Behind its drive wheels, a robotic mower's floating shell ends well above the ground. This part continues the shell downward round the tail.

Datum: the ground under the middle of the drive axle; x left, y rearward, z up, in mm.
- The shell's foot, left half, as spline control points: (205,56,210) (205,92,172) (199,126,172) (171,166,178) (135,201,186) (88,206,190) (40,206,192). The right half mirrors it. The shell's lower edge lies 1 mm below this line.
- Six screw bosses of the shell face down, with 3.1 mm holes, at (±174,137,175), (±125,184,186) and (±45,193,192).
- The wheels have a radius of 110, with their axle at z 110. Shell and skirt together shift up to 6.8 forward and 5 rearward past them, and swing up to 0.7 degrees either way about the upright axis through the datum.
- A dock's fingers pass under the tail, up to z 75.
- The mower, 13.4 kg, may back into things at 0.5 m/s.
- Sun, hose, frost; 50,000 a year.

The part is a long curved wall that lives in the sun, so it is moulded in ASA, 3.5 mm thick; over its upper half the wall thins to 2.6 mm at the top. Its top follows the shell's foot with a seam of 0.2 mm. From there a lip runs 19 mm inward, which stiffens the wall and reaches the six bosses. Under each boss a pad 6 mm thick with a 4.5 mm hole takes the screw.

The lower edge at the tail is at z 79, so the dock's fingers pass 4 mm beneath. On the way down the wall leans out by 3.2 mm, a little under 2 degrees, which is also the draft that lets it leave the mould. Only the upper half of the inner face has less, about 0.6 degrees.

Round the wheels it is cut to a radius of 121 mm. Of those 11 mm of gap, 4.2 remain when the shell has moved straight forward as far as it goes. If it is also swung by 0.7 degrees, the cut's edge, 201 mm from the middle, comes another 2.5 mm forward on one side, which leaves 1.7. A cut of 119 mm would run 0.3 mm into the wheel there. The cut's ends leave the arc at 4 degrees, so that the mould's halves can close on a slope there.

A blow of 13.4 kg at 0.5 m/s is 1.7 J; how the wall takes it is to be tested.

The model, in build123d:

```python
"""Rear skirt."""

import math
from build123d import *

THICK = 3.5
COVE = 1.5
SEAM = 0.2  # between curved covers
SIDES = (1, -1)
UP = (0, 0, 1)
DOWN = (0, 0, -1)
LARGE = {"d": 3.9, "head": (7.4, 3.2), "pilot": 3.1, "clear": 4.5, "boss": 7.6}  # thread-forming screws
SHELL_RIBS = [
    ((35, -429, 108), (35, -428, 112), (34, -411, 135), (32, -394, 156), (30, -376, 175)),
    ((80, -427, 107), (80, -426, 111), (75, -409, 134), (70, -392, 155), (66, -374, 175)),
    ((118, -426, 107), (118, -425, 111), (110, -408, 134), (102, -391, 155), (95, -373, 174)),
    ((148, -418, 107), (147, -417, 111), (138, -402, 134), (127, -387, 155), (116, -370, 174)),
    ((166, -384, 108), (165, -383, 112), (154, -373, 135), (142, -361, 156), (128, -348, 175)),
    ((181, -350, 109), (180, -349, 113), (167, -341, 137), (153, -331, 159), (137, -322, 178)),
    ((192, -316, 110), (191, -316, 114), (176, -310, 140), (160, -304, 163), (143, -297, 183)),
    ((192, -275, 111), (191, -275, 115), (176, -274, 142), (159, -273, 166), (142, -272, 187)),
    ((192, -220, 113), (191, -220, 117), (176, -228, 145), (159, -237, 170), (141, -246, 191)),
    ((193, -168, 115), (192, -168, 119), (176, -186, 147), (158, -203, 173), (141, -220, 195)),
    ((202, -126, 116), (198.5, -134, 120), (177, -156, 149), (157, -176, 176), (140, -196, 198)),
    ((204, -112, 118), (196.5, -131, 136), (174, -140, 158), (155, -157, 180), (140, -172, 202)),
    ((204, -101, 160), (197.5, -121, 166), (173, -127, 177), (153, -136, 190), (139, -144, 206)),
    ((205, -80, 190), (198, -98, 199), (175, -103, 206), (153, -106, 204), (138, -108, 211)),
    ((205, -52, 212), (197, -61, 226), (181, -63, 233), (157, -62, 223), (138, -60, 218)),
    ((205, 0, 226), (197, 0, 239), (184, -2, 243), (160, -4, 235), (138, -4, 227)),
    ((205, 56, 210), (198, 60, 223), (187, 62, 238), (158, 52, 239), (132, 36, 231)),
    ((205, 92, 172), (202, 100, 187), (192, 99, 223), (152, 88, 240), (117, 61, 232)),
    ((199, 126, 172), (198, 126, 180), (186, 122, 218), (141, 119, 241), (102, 85, 232)),
    ((171, 166, 178), (170, 165, 182), (163, 159, 222), (131, 149, 242), (88, 106, 232)),
    ((135, 201, 186), (135, 200, 190), (131, 195, 231), (114, 178, 242), (72, 122, 232)),
    ((88, 206, 190), (88, 205, 194), (87, 202, 238), (80, 190, 242), (48, 124, 232)),
    ((40, 206, 192), (40, 205, 196), (40, 202, 240), (36, 190, 242), (22, 124, 232)),
]
ARCH_R = 121  # clears the wheel even when the shell is fully forward and swung
SHUT_OFF = 4  # the skirts' ends leave the arch at this lean, on which the mould's halves close
SKIRT_Z, BAND_Z, TAIL_Z = 42, 77, 80
SKIRT_PLAN = [(36, -448), (82, -448), (122, -448), (159, -439), (182, -403), (204, -361), (217, -325), (216, -278), (216, -220), (216, -168), (216, -126), (216, -100), (216, -80)]
SKIRT_LEDGE = 19
REAR_SCREWS = [(174, 137, 175), (125, 184, 186), (45, 193, 192)]
WHEEL_R = 110
WHEEL_X = 160
AXLE_Z = WHEEL_R
CUT = Mode.SUBTRACT


def slope(angle):
    return math.tan(math.radians(angle))


def polar(r, angle):
    return r * math.cos(math.radians(angle)), r * math.sin(math.radians(angle))


def pairs(places):
    """Each place on the left and on the right."""
    return [(side * x, *rest) for x, *rest in places for side in SIDES]


def both(*shapes):
    return [s for shape in shapes for s in (shape, shape.mirror(Plane.YZ))]


def rod(at, d, length, axis=UP, draft=0.0):
    """A round post or hole from a point along an axis; it narrows by the draft."""
    plane = Plane(at, z_dir=axis)
    return Solid.make_cone(d / 2, d / 2 - length * slope(draft), length, plane) if draft else Solid.make_cylinder(d / 2, length, plane)


def block(x, y, z):
    """A box between two values on each axis."""
    return Solid.make_box(abs(x[1] - x[0]), abs(y[1] - y[0]), abs(z[1] - z[0]), Plane((min(x), min(y), min(z))))


def ring(points, z=None):
    """Control points of half a ring, as they are or laid level at z."""
    return [Vector(p[0], p[1], p[2] if z is None else z) for p in map(tuple, points)]


def inward(points):
    """For each control point, the step in plan that moves the ring in by 1."""
    flip = lambda p: Vector(-p.X, p.Y, p.Z)
    run = [flip(points[0]), *points, flip(points[-1])]
    legs = [Vector(a.Y - b.Y, b.X - a.X, 0).normalized() for a, b in zip(run, run[1:])]
    return [(a + b) / (1 + a.dot(b)) for a, b in zip(legs, legs[1:])]


def inset(points, by=0.0, up=0.0):
    return [p + n * by + Vector(0, 0, up) for p, n in zip(points, inward(points))]


def between(a, b, share):
    return [p + (q - p) * share for p, q in zip(a, b)]


def cove(before, corner, after, reach=COVE):
    """Three rings that round a corner; they reach this far toward the rings on either side."""
    first, last = ([c + (p - c).normalized() * reach for p, c in zip(row, corner)] for row in (before, after))
    return first, between(between(first, last, 0.5), corner, 0.5), last


def curve(points):
    """The spline of half a ring; it meets the centre plane squarely."""
    poles = [Vector(0, points[0].Y, points[0].Z), *points, Vector(0, points[-1].Y, points[-1].Z)]
    spans = len(poles) - 3
    return Edge.make_bspline(poles, [0] * 3 + list(range(spans + 1)) + [spans] * 3, 3)


def skin(*bands, closed=False):
    """A solid through rings. A tuple of rings is one smooth face; all other steps are ruled. Either the last ring leads back to the first, or both are level and capped."""
    runs = [list(band) if isinstance(band, tuple) else [band] for band in bands]
    faces = [Shell.make_loft([Wire([curve(r)]) for r in run]).face() for run in runs if len(run) > 1]
    faces += [Face.make_surface_from_curves(curve(a[-1]), curve(b[0])) for a, b in zip(runs, runs[1:] + runs[:1] * closed) if a[-1] is not b[0]]
    faces += [face.mirror(Plane.YZ) for face in faces]
    if not closed:
        faces += [Face(Wire([curve(r), curve(r).mirror(Plane.YZ)])) for r in (runs[0][0], runs[-1][-1])]
    return Solid(Shell(faces))


SHELL_FOOT, SHELL_LIP, SHELL_LOW, SHELL_HIGH, SHELL_EDGE = (ring(row) for row in zip(*SHELL_RIBS))
PAD_T = 5  # the pad under a boss is 1 thicker than this


def skirt_rings(depth=0.0):
    """Bottom edge, crease and top edge of both skirts, depth inside their outer face."""
    top = inset(SHELL_FOOT, -0.6, -1 - SEAM)
    tail = len(SKIRT_PLAN)
    bottom = ring(SKIRT_PLAN, SKIRT_Z + 1) + ring(inset(top, -3.2)[tail:], TAIL_Z)
    crease = ring(inset(bottom, 1.5)[:tail], BAND_Z) + between(bottom, top, 0.5)[tail:]
    return inset(bottom, depth), inset(crease, depth, -0.3 * depth), inset(top, 0.7 * depth, -depth)


def skirt_wall():
    outer, inner = skirt_rings(), skirt_rings(THICK)
    lip = inset(outer[2], SKIRT_LEDGE, -THICK)
    return skin(inset(outer[0], 0, -1), *outer, inset(outer[2], SKIRT_LEDGE), lip, cove(lip, inner[2], inner[1]), inner[1], inner[0], inset(inner[0], 0, -1), closed=True)


def skirt_gap(way):
    """The left wheel's opening in the front skirt (-1), which widens upward, or in the rear one (1), which widens downward."""
    y, z = polar(way * ARCH_R, SHUT_OFF)
    run = polar(way * ARCH_R, SHUT_OFF - 90)
    leave, end = (y, AXLE_Z + z), (y + run[0], AXLE_Z + z + run[1])
    section = Wire([Edge.make_three_point_arc(leave, (0, AXLE_Z + way * ARCH_R), (-y, leave[1])), *Wire.make_polygon([(-y, leave[1]), (-end[0], end[1]), end, leave], close=False).edges()])
    return Solid.extrude(Plane.YZ.offset(WHEEL_X - 20) * Face(section), (160, 0, 0))


def skirt_pads(places):
    return [rod(at, 9, PAD_T + 1, DOWN) for at in pairs(places)], [rod(at, LARGE["clear"], 10, DOWN) for at in pairs(places)]


pads = skirt_pads(REAR_SCREWS)
with BuildPart() as skirt:
    add(skirt_wall())
    add(block((-300, 300), (-500, 58), (0, 300)), mode=CUT)
    add(both(skirt_gap(1)), mode=CUT)
    add(pads[0])
    add(pads[1], mode=CUT)

result = skirt.part
```
